Balls of 67 mm and 58 g fall one by one through a 78 mm hole and must be led forward into a moving chute. Take the hole's axis at the level of four plastic screw bosses as datum, y rearward and z up: the bosses, for 4.2 mm tapping screws, face down at x ±58, y −22 and 14; a gearbox hangs in front, its lower rear edge at y −48, z −14.5; the chute's rear lip, some 120 mm wide, swings from y −29, z −89 through y −5, z −195 to y −14, z −262, the chute also turns 15° to each side about an upright axis at y −259, and no ball may settle behind the lip. An M12 sensor has to look across the falling ball from the left at y 0, z −20.5. The machine's rear wall is at y 97; 3,000 guides are needed a year.

A falling ball weighs 58 g and drops only about 70 mm, so 1 mm sheet is enough. I laser-cut it from DC01 and fold it; a moulding would need a tool for a piece that only steers.

The floor slopes at 45°, from y 52, z −19.5 down to just in front of the hole's axis at z −73. A ball that drops straight onto it leaves forward, over the chute's lip. The slope also sets the narrowest place: from its face to the gearbox's edge there are 73 mm, 6 more than a ball.

The sides stand 90 mm apart, wider than the hole, so the ball can't wedge. They rise to two tabs that fold outward under the bosses, with two screws each. The left side has a 12.4 mm hole for the sensor, so the piece that steers the ball also holds its counter in line with it. Powder coating covers the steel.

The part in CadQuery (millimetres):

```python
"""Ball guide, drawn with its floor level: the origin is the middle of the floor's rear edge, on the underside, with y to the rear.

GUIDE_AT (that origin's place), GUIDE_CHIN, GUIDE_Z, GUIDE_SCREWS and BALL_SENSOR are given in the machine's y and z,
whose zero lies 66 in front of the hole's axis and 422.5 below the bosses' faces.
"""

import math
import cadquery as cq

GUIDE_T, GUIDE_HALF, GUIDE_AT, GUIDE_SLANT, GUIDE_L, GUIDE_CHIN = 1, 45, (118, 403), 45, 76, (56, 393)
GUIDE_Z, GUIDE_SCREWS, BALL_SENSOR = 422.5, [(s * 58, y) for s in (-1, 1) for y in (44, 80)], (66, 402)
CLEAR = {3: 3.4, 4: 4.5, 5: 5.5, 6: 6.6, 8: 9}  # holes that screws pass


def polar(radius, degrees):
    return radius * math.cos(math.radians(degrees)), radius * math.sin(math.radians(degrees))


def on_side(y, z):
    """The part's y and z of a point given in the machine's."""
    cos, sin = polar(1, GUIDE_SLANT)
    dy, dz = y - GUIDE_AT[0], z - GUIDE_AT[1]
    return dy * sin + dz * cos, dz * sin - dy * cos


def on_arc(center, radius, degrees):
    x, y = polar(radius, degrees)
    return center[0] + x, center[1] + y


def guide():
    """A slanting channel under the drop hole, which leads the ball forward over the chute's lip."""
    t = GUIDE_T
    top, tab_y = GUIDE_Z - 2 * t, (34, 87)

    # half of the floor, with its bend
    hinge = (GUIDE_HALF - t, 2 * t)
    floor = (
        cq.Workplane("XZ")
        .lineTo(hinge[0], 0)
        .threePointArc(on_arc(hinge, 2 * t, -45), (hinge[0] + 2 * t, 2 * t))
        .lineTo(hinge[0] + t, 2 * t)
        .threePointArc(on_arc(hinge, t, -45), (hinge[0], t))
        .lineTo(0, t)
        .close()
        .extrude(GUIDE_L)
    )

    # side
    outline = [
        (0, 2 * t),
        (-GUIDE_L, 2 * t),
        on_side(*GUIDE_CHIN),
        on_side(tab_y[0], top - 8),
        on_side(tab_y[0], top),
        on_side(tab_y[1], top),
        on_side(tab_y[1], top - 3),
    ]
    side = (
        cq.Workplane("YZ", origin=(GUIDE_HALF, 0, 0))
        .polyline(outline)
        .close()
        .extrude(t)
        .edges(cq.selectors.NearestToPointSelector((GUIDE_HALF + t / 2, *on_side(*GUIDE_CHIN))))
        .fillet(8)
    )

    # tab with its bend, drawn in the machine's y and z and then tilted into place
    hinge = (GUIDE_HALF + 2 * t, top)
    tab = (
        cq.Workplane("XZ", origin=(0, tab_y[1], 0))
        .moveTo(hinge[0] - 2 * t, top)
        .threePointArc(on_arc(hinge, 2 * t, 135), (hinge[0], top + 2 * t))
        .lineTo(hinge[0] + 18, top + 2 * t)
        .lineTo(hinge[0] + 18, top + t)
        .lineTo(hinge[0], top + t)
        .threePointArc(on_arc(hinge, t, 135), (hinge[0] - t, top))
        .close()
        .extrude(tab_y[1] - tab_y[0])
        .edges("|Z and >X")
        .fillet(4)
    )
    screws = (
        cq.Workplane("XY", origin=(0, 0, top))
        .pushPoints([(x, y) for x, y in GUIDE_SCREWS if x > 0])
        .circle(CLEAR[4] / 2)
        .extrude(3 * t)
    )
    tab = (
        tab.cut(screws)
        .translate((0, -GUIDE_AT[0], -GUIDE_AT[1]))
        .rotate((0, 0, 0), (1, 0, 0), -GUIDE_SLANT)
    )

    sensor = (
        cq.Workplane("YZ", origin=(-GUIDE_HALF - 2 * t, 0, 0))
        .moveTo(*on_side(*BALL_SENSOR))
        .circle(12.4 / 2)
        .extrude(3 * t)
    )
    return floor.union(side).union(tab).mirror("YZ", union=True).cut(sensor)


result = guide()
```
